- Hinges one leg of a surveying tripod to its head and holds the leg's two upper tubes.
- Datum: hinge axis along y at z = 0; the leg hangs toward -z.
- Head: two ears with outer faces at y = ±21 and a 12 mm radius round the hinge. Flats on the ears end the swing at 0 and 45 degrees, against a face of this part.
- A nylon washer, 1.6 mm thick, lies on each ear's outer face and gives the hinge its friction. One M8 bolt a side.
- Tubes: 19 mm outside, axes at y = ±27.5, upper ends at z = -16. Each is held by a 4 mm rivet along x at z = -46.
- A sliding inner leg needs the space between the tubes from z = -65 down.
- Load: 150 N down one leg.
- Used outdoors, carried in a pickup; -25 to 55 °C.
- 9,000 a year.

Hinge friction depends on the fit over the washers, and the tubes must sit parallel. Everything else is just a shell between those places. At 9,000 a year that means die casting in A380, with ears and tube seats milled afterwards.

Two ears, 7 mm thick, stand outside the head's. Their inner faces are at y = ±22.64, so each washer has 0.04 mm of play until its bolt is tightened. A chamfer at the mouth leads the washers in. The bolt holes are 8.2 mm.

The top face lies at z = -12.05, only 0.05 mm below the ears' 12 mm radius, and meets their flats at both ends of the swing, so no separate stop is needed. If it were flat all over, the ears could rub on it and upset the hinge's friction. Each bolt passes an 8.2 mm hole here and an 8.2 mm bore in the washer's neck, which lines the head's hole. An M8 thread can be as thin as 7.76 mm, so the leg can rise 0.44 mm. Both faces are left as cast, good to about 0.1 mm each, which makes 0.64 mm.

So a groove, 9 mm wide, is cast into this face under the ears, down to z = -13. It leaves 1 mm under the radius, and from 10 to 35 degrees of swing the face beside it is at least 0.65 mm clear. That face still meets the flats. A lifted leg drops by the same play, so at worst they stop it 3 degrees late when folded and 6 when spread; with the whole face lowered by 0.64 mm instead, a spread leg could go 14 degrees too far.

The tubes enter 19.1 mm seats, 46 mm deep, and push on the seat's floor, which keeps the 150 N off the rivets. The block between the seats is cored out to leave walls of 3 to 5 mm and a 4 mm roof, 3 mm under the groove.

CAD program (FreeCAD, mm):

```python
"""Leg top."""

import math
import FreeCAD as App
import Part
from FreeCAD import Vector

WALL = 3  # die castings
EAR_Y = 14
EAR_T = 7
EAR_R = 12
FRICTION_T = 1.6
FORK_PLAY = 0.04
FORK_LEAD = 1
TOP_W, TOP_T, TOP_L, TOP_EAR_R = 81, 26, 50, 10
TOP_GROOVE_W = 9  # clears the head's ears; the face beside it stops their flats
TUBE_D = 19
TUBE_Y = 27.5
TUBE_FROM, TOP_RIVET_Z = -16, -46
RIVET_HOLE = 4.1


def lean(height, draft):
    return abs(height) * math.tan(math.radians(draft))


def section(points):
    """A closed outline."""
    return Part.Face(Part.makePolygon([*points, points[0]]))


def slab(w, h, r, z):
    """A rounded rectangle that lies at height z."""
    x, y = w / 2 - r, h / 2 - r
    corners = [(x, y, 0), (-x, y, 90), (-x, -y, 180), (x, -y, 270)]
    arcs = [Part.makeCircle(r, Vector(cx, cy, z), Vector(0, 0, 1), a, a + 90) for cx, cy, a in corners]
    edges = []
    for i, arc in enumerate(arcs):
        edges += [Part.makeLine(arcs[i - 1].Vertexes[-1].Point, arc.Vertexes[0].Point), arc]
    return Part.Wire(edges)


def tapered(w, h, r, z, amount, taper):
    """A rounded block that starts at height z and narrows by the taper."""
    inset = lean(amount, taper)
    end = slab(w - 2 * inset, h - 2 * inset, r - inset, z + amount)
    return Part.makeLoft([slab(w, h, r, z), end], True, True)


EAR_OUT = EAR_Y + EAR_T
TOP_EAR_Y, TOP_FROM = EAR_OUT + FRICTION_T + FORK_PLAY, -EAR_R - 0.05
TOP_TO = TOP_FROM - TOP_L
TUBE_SEAT_D = TUBE_D + 0.1


def top_ear():
    outline = [(-15, TOP_FROM), (15, TOP_FROM), (TOP_EAR_R, 0), (TOP_EAR_R - 0.5, TOP_EAR_R), (0.5 - TOP_EAR_R, TOP_EAR_R), (-TOP_EAR_R, 0)]
    plate = section([Vector(x, -EAR_T / 2, z) for x, z in outline]).extrude(Vector(0, EAR_T, 0))
    corners = [e for e in plate.Edges
               if abs(e.CenterOfMass.z - TOP_EAR_R) < 1e-4 and abs(abs(e.CenterOfMass.x) - (TOP_EAR_R - 0.5)) < 1e-4]
    plate = plate.makeFillet(8, corners)
    return plate.common(tapered(2 * TOP_EAR_R + 1, EAR_T + 1.6, 1, TOP_FROM, TOP_EAR_R - TOP_FROM, 1))


def leg_top_casting():
    casting = tapered(TOP_T + 1.1, TOP_W + 1.1, 9.5, TOP_FROM, -TOP_L, 1)
    casting = casting.cut(tapered(TOP_GROOVE_W, 2 * EAR_OUT + 1, 1, TOP_FROM, TUBE_FROM + WALL - TOP_FROM, 10))  # leaves a full wall as roof
    casting = casting.cut(tapered(TOP_T - 2 * WALL - 0.5, 30, 3, TOP_TO, TUBE_FROM - TOP_TO, 1.4))
    ear = top_ear()
    ears = [ear.translated(Vector(0, side * (TOP_EAR_Y + EAR_T / 2), 0)) for side in (-1, 1)]
    return casting.multiFuse(ears).removeSplitter()


top = leg_top_casting()

mouth = [(TOP_EAR_Y, TOP_EAR_R - FORK_LEAD), (TOP_EAR_Y + 2 * FORK_LEAD, TOP_EAR_R + FORK_LEAD)]
mouth += [(-y, z) for y, z in mouth[::-1]]
top = top.cut(section([Vector(-TOP_T, y, z) for y, z in mouth]).extrude(Vector(2 * TOP_T, 0, 0)))

for y in (-TUBE_Y, TUBE_Y):
    top = top.cut(Part.makeCylinder(TUBE_SEAT_D / 2, TUBE_FROM - TOP_TO, Vector(0, y, TOP_TO)))
    top = top.cut(Part.makeCylinder(RIVET_HOLE / 2, TOP_T, Vector(-TOP_T / 2, y, TOP_RIVET_Z), Vector(1, 0, 0)))

ear_out = TOP_EAR_Y + EAR_T
top = top.cut(Part.makeCylinder(8.2 / 2, 2 * ear_out, Vector(0, -ear_out, 0), Vector(0, 1, 0)))

result = top
Part.show(result)
```
